A 16 g lithium pouch battery lies in a pocket under the lid of a small fighting robot. Low fences hold it sideways, but nothing holds it down when the robot is thrown in the air or lands on its back. This piece does that.

- Battery: top face 45 x 17 mm, with edges rounded by 1.5 mm.
- Gap from the battery's top to the lid's underside: 1 mm.
- Lid: flat over a bar 12 mm wide, along the battery's length and centred over it; beside the bar the lid is recessed by 0.6 mm.
- The pouch must not be dented or rubbed.
- The piece should come away with the lid, so that the battery lifts straight out.
- One a year.

The gap is 1 mm and the pouch is soft, so the pad has to be springy. Foam 1.5 mm thick, squeezed to 1 mm by the lid, presses gently on the battery and takes up small differences in its height.

It is cut from self-adhesive sheet and stuck to the lid, so it leaves with the lid and the battery is free. At 12 mm it is as wide as the flat bar. Its length of 40 mm spreads the pressure over most of the pack and stays inside the rounded edges. The corners have a 2 mm radius, which makes them slower to peel.

CAD program (CadQuery, mm):

```python
"""Battery pad."""

import cadquery as cq

FOAM_L, FOAM_W, FOAM_T = 40, 12, 1.5  # squeezed to 1 mm by the lid

result = (
    cq.Workplane("XY")
    .rect(FOAM_W, FOAM_L)
    .extrude(FOAM_T)
    .edges("|Z")
    .fillet(2)
)
```
